For emergencies, an underwater vehicle carries a drop weight under each side, held by a magnet. Each magnet needs a support on the frame. Measure from the magnet's axis, and from the top of the frame rail.

- Rail: 20 mm wide, running fore and aft, its centre 35 mm outboard. Two M5 threads come up through it, 45 mm ahead and 45 mm behind.
- Magnet: 40 mm across and 27 mm high, with an M6 thread in its top. It hangs with its top level with the rail's.
- A housing 200 mm in diameter runs alongside, its axis 82 mm inboard and 90 mm above the rail's top. Don't touch it.
- The magnet lets go at 300 N, so no greater pull can reach this part.
- Seawater.

Two a vehicle, 80 a year; one shape should serve both sides.

The magnet's top is level with the rail, so a flat plate laid across both needs no bend. It is laser-cut from 6 mm 6061-T6, drilled in a jig, tumbled and anodised.

It is 110 mm long on the rail, which leaves 10 mm beyond each M5 screw. Toward the magnet it tapers to 36 mm. At the rail's inner edge, where bending is greatest, the 300 N acts on a 25 mm lever: 7,500 / (110 × 6² / 6) = 11 MPa. The two screws together hold 300 × 25 / 10 = 750 N against the prying.

The plate ends 18 mm inboard of the magnet's axis. Its upper corner there is 105.6 mm from the housing's axis, so 5.6 mm stay free.

The shape is the same fore and aft. Turned round, it fits the other side.

The part in CadQuery (millimetres):

```python
"""Release plate."""

import cadquery as cq

CLEAR = {3: 3.4, 4: 4.5, 5: 5.5, 6: 6.6, 8: 9}
THIN = 6
RAIL = 20
RAIL_X = 117
RELEASE_X = 82
RELEASE_Y = 1270

RELEASE_SCREW_Y = (RELEASE_Y - 45, RELEASE_Y + 45)
RELEASE_SCREWS = [(RAIL_X - RELEASE_X, y - RELEASE_Y) for y in RELEASE_SCREW_Y]

edge, end = RELEASE_SCREWS[1][0] + RAIL / 2, RELEASE_SCREWS[1][1] + RAIL / 2

result = (
    cq.Workplane("XY")
    .polyline([(-18, -18), (edge - RAIL, -end), (edge, -end), (edge, end), (edge - RAIL, end), (-18, 18)])
    .close()
    .extrude(THIN)
    .edges("|Z")
    .fillet(4)
    .faces(">Z")
    .workplane(origin=(0, 0, 0))
    .pushPoints(RELEASE_SCREWS)
    .hole(CLEAR[5])
    .faces(">Z")
    .workplane(origin=(0, 0, 0))
    .hole(CLEAR[6])
)
```
